A pair of these leaves forms the hinge post of a 200 A knife switch: they grip a copper tab at the bottom and the turning blade at the top, both 2 mm thick and 18 mm wide, and pass the current between them. With heights taken from the base's top on the leaf's centreline, three 3 mm rivets sit at 17 mm (5 mm to each side) and at 9.5 mm, the tab's bend ends at 3.6 mm, and the blade turns on a 6 mm plain shank at 40 mm, where dished washers 20 mm across press the pair together with 430 N. We need 60,000 a year, for dry indoor use.

Tab and blade are equally thick, so the leaf can be a plain flat stamping, the same for both sides. I use hard copper strip, 1.2 mm thick, pierced and blanked, then tinned for the contact faces.

At 18 mm wide, the pair has 2 x 18 x 1.2 = 43 mm² between rivets and pivot, or 4.6 A/mm² at 200 A. Through the upper rivet holes it narrows to 28 mm², but there the leaves lie against the tab, which shares the current.

The lower end starts at 4 mm, just clear of the tab's bend. The upper end stops at 49 mm, level with the blade's edge, with corners rounded to 5 mm. Rivet holes of 3.2 mm let all three rivets pass a stack of punched and plated pieces, and the pivot hole is 6.2 mm.

CAD program (CadQuery, mm):

```python
"""Hinge leaf."""

import cadquery as cq

BAR_W = 18
CORNER_R = 1  # punches leave no sharp corners
LEAF_T, LEAF_Z = 1.2, 4
PIVOT_H, PIVOT_HOLE, HINGE_LEAF_R = 40, 6.2, 5
RIVETS = [(-5, 17), (5, 17), (0, 9.5)]
RIVET_HOLE = 3.2
HALF = BAR_W / 2

leaf = (
    cq.Workplane("XY", origin=(0, LEAF_Z, 0))
    .box(BAR_W, PIVOT_H + HALF - LEAF_Z, LEAF_T, centered=(True, False, False))
    .edges("|Z and <Y")
    .fillet(CORNER_R)
    .edges("|Z and >Y")
    .fillet(HINGE_LEAF_R)
    .faces(">Z")
    .workplane(origin=(0, 0, 0))
    .pushPoints(RIVETS)
    .hole(RIVET_HOLE)
    .pushPoints([(0, PIVOT_H)])
    .hole(PIVOT_HOLE)
)

result = leaf
```
